- Job: sets the sideways position of a quill housing against the upright behind it. The nominal gap is 0.76 mm; fitters change the thickness to correct alignment.
- Datum: lower left corner of the housing's rear face, which is 125 mm long and 60 mm high.
- Two M12 screws pass through at x 19 and 106 mm, height 15.5 mm, and squeeze the joint with about 12.5 kN each.
- A 16 mm dowel passes at x 62.5 mm, same height. It locates the housing; this piece must not.
- A moving lever nose passes through a housing window 34 × 10 mm, centred at x 65 mm, height 40 mm.
- The housing's sole rests on a base at height 0, and nothing may hold it off.
- 150 a year, plus other thicknesses.

Thickness is the only size here that must be accurate, and rolled sheet is even enough over so small a piece. Mill tolerance is a few hundredths of a millimetre, so each sheet is measured first. So the shim is laser cut from 0.76 mm DC01, deburred on both faces, as a burr would hold the joint open, and blackened; another thickness needs only another sheet.

It covers nearly the whole joint, 129 × 59.5 mm, so the screws squeeze a broad face and do not bend the housing. The lower edge stays 0.5 mm above the base. The left end stands out by 7 mm.

The holes stay clear of whatever passes through: 13.5 mm for the M12 screws and 16.5 mm for the dowel, which leaves the locating to the dowel itself. The slot repeats the housing's window, 34 × 10 mm, so the shim takes no room from the lever. All holes are closed, so the housing must come off to change it.

CAD program (CadQuery, mm):

```python
"""Shim, seen from the housing's front. Origin 40 mm above the brief's datum, in the upright's face; z points to the housing."""

import cadquery as cq

CLEAR = {4: 4.5, 5: 5.5, 6: 6.6, 8: 9, 10: 11, 12: 13.5}
HOUSING_L = 125
HOUSING_H = 60
TOP = 20
BOTTOM = TOP - HOUSING_H
MIDDLE = HOUSING_L / 2
BOLT_XS = (MIDDLE - 43.5, MIDDLE + 43.5)
BOLT_Z = -24.5
DOWEL_D = 16
PORT_L, PORT_H, PORT_X = 34, 10, 65  # window for the rocker's nose
SHIM_L, SHIM_T, SHIM_TAB, SHIM_PLAY = 129, 0.76, 7, 0.5

shim = (
    cq.Workplane("XY")
    .moveTo(-SHIM_TAB, BOTTOM + SHIM_PLAY)
    .lineTo(SHIM_L - SHIM_TAB, BOTTOM + SHIM_PLAY)
    .lineTo(SHIM_L - SHIM_TAB, TOP)
    .lineTo(-SHIM_TAB, TOP)
    .close()
    .pushPoints([(x, BOLT_Z) for x in BOLT_XS])
    .circle(CLEAR[12] / 2)
    .pushPoints([(MIDDLE, BOLT_Z)])
    .circle((DOWEL_D + SHIM_PLAY) / 2)
    .pushPoints([(PORT_X, 0)])
    .slot2D(PORT_L, PORT_H)
    .extrude(SHIM_T)
)

result = shim
```
